Each wheel of a 600 kg off-road robot hangs on two wishbones, one above the other. Plates like this one, in pairs, carry their inner pivots on the side of the backbone. Distances out are from the backbone wall's outer face, heights from the backbone's underside.

Requirements:
- Pivot axes 25.8 mm out, at heights of 56.7 and 202.7 mm, for M10 bolts.
- The wall is 3 mm steel plate and can be slotted.
- A pivot sleeve of 15.9 mm diameter is clamped against the plate's inner face at each pivot.
- The wheel arch slopes down to 291 mm above the underside at the plate's outer face.
- Lower pivot: 2.8 kN, outward and 37° downward, in a bump. Upper pivot: 1.1 kN inward.
- Full drive adds up to 2.0 kN at the lower pivot, in line with the wishbone, and 0.8 kN along the pivot's axis.
- Mud, rain and stones.
- 720 a year.

Two separate ears would each need aligning, and each would pull on a short piece of thin wall. I join both pivots in one plate, so that a single laser cut sets their 146 mm spacing.

The plate is 4.76 mm S355. It runs along the wall for 283 mm, from 6 mm above the underside to just below the arch, and spreads the pull over that length. Its outline wraps both pivots with a 16 mm radius and tapers to the wall at each end.

The holes are 10.5 mm, which leaves 10.75 mm of metal round them. If the bolt bore directly on the plate, bump and drive together, at most 4.8 kN over 10 × 4.76 mm, would be 101 MPa.

Two 20 mm tabs, level with the pivots where the force enters, go through the wall's thickness and locate the plate for welding. The faces round the holes stay free of powder coat, so the bolt clamps the sleeve on bare steel and doesn't loosen as paint creeps.

The model, in build123d:

```python
"""Wishbone lug. x runs outward from the vehicle's middle and y up from the ground: the wall's outer face is at x = 120, the backbone's underside at y = 172."""

from math import acos, atan2, cos, degrees, hypot, radians, sin, tan
from build123d import *

SKIN = 1.9
PLATE = 3.04
LUG = 4.76
CLEAR = {3: 3.4, 4: 4.5, 5: 5.5, 6: 6.6, 8: 8.4, 10: 10.5}  # clearance holes
ARCH_Z = 495
ARCH_TOP, ARCH_SLOPE = 152, 50
TUB_X = 120
TUB_Z = 172
TAB = 20
WHEEL_Z = 190
UPRIGHT_X = 385
UPRIGHT_THICK = 36
UPRIGHT_SPAN = 146
UPRIGHT_EAR = 16
ARM_LENGTH = 246
ARM_DROP = 27
LUG_SPAN = 196
LUG_EAR = 16
LUG_ENDS = (TUB_Z + 2 * PLATE, ARCH_Z - (LUG_SPAN / 2 + LUG - ARCH_TOP / 2) * tan(radians(ARCH_SLOPE)) - SKIN)  # ribs on the wall, from belly to arch
OUTER_PIVOT_X = UPRIGHT_X - UPRIGHT_THICK + UPRIGHT_EAR
OUTER_PIVOTS_Z = (WHEEL_Z - UPRIGHT_SPAN / 2, WHEEL_Z + UPRIGHT_SPAN / 2)
INNER_PIVOT_X = OUTER_PIVOT_X - ARM_LENGTH * cos(radians(ARM_DROP))
INNER_PIVOTS_Z = [z + ARM_LENGTH * sin(radians(ARM_DROP)) for z in OUTER_PIVOTS_Z]


def on(place, points, z=0):
    """Places at these points of a plane or another place."""
    place = place.location if isinstance(place, Plane) else place
    return [place * Pos(x, y, z) for x, y in points]


def outline(points, plane=Plane.XY, radius=0):
    with BuildSketch(plane) as sketch:
        Polygon(*points, align=None)
        if radius:
            fillet(sketch.vertices(), radius)
    return sketch.sketch


def wrapped(corners, plane=Plane.XY):
    """The outline that runs counterclockwise round corners (x, y, radius), by arcs and their tangents."""
    def normal(a, b):
        return degrees(atan2(b[1] - a[1], b[0] - a[0]) - acos((a[2] - b[2]) / hypot(b[0] - a[0], b[1] - a[1])))

    normals = [normal(a, b) for a, b in zip(corners, corners[1:] + corners[:1])]
    with BuildSketch(plane) as sketch:
        with BuildLine():
            for a, b, before, after in zip(corners, corners[1:] + corners[:1], normals[-1:] + normals, normals):
                if a[2]:
                    CenterArc(a[:2], a[2], before, (after - before) % 360)
                Line(*((x + r * cos(radians(after)), y + r * sin(radians(after))) for x, y, r in (a, b)))
        make_face()
    return sketch.sketch


def slab(points, thickness, plane=Plane.XY, radius=0, mode=Mode.ADD):
    extrude(outline(points, plane, radius), amount=thickness, dir=plane.z_dir, mode=mode)


def box_outline(width, height, x=0, y=0):
    return [(x - width / 2, y - height / 2), (x + width / 2, y - height / 2), (x + width / 2, y + height / 2), (x - width / 2, y + height / 2)]


def holes(places, diameter, reach=15):
    """Holes at these places, reach to either side."""
    with Locations(*places):
        Cylinder(diameter / 2, 2 * reach, mode=Mode.SUBTRACT)


def lug_tab(z):
    slab(box_outline(PLATE, TAB, TUB_X - PLATE / 2, z), LUG)


low, high = INNER_PIVOTS_Z
with BuildPart() as part:
    extrude(wrapped([(TUB_X, LUG_ENDS[0], 0), (INNER_PIVOT_X, low, LUG_EAR), (INNER_PIVOT_X, high, LUG_EAR), (TUB_X, LUG_ENDS[1], 0)]), amount=LUG)
    for z in INNER_PIVOTS_Z:
        lug_tab(z)
    holes(on(Plane.XY, [(INNER_PIVOT_X, z) for z in INNER_PIVOTS_Z]), CLEAR[10])

result = part.part
```
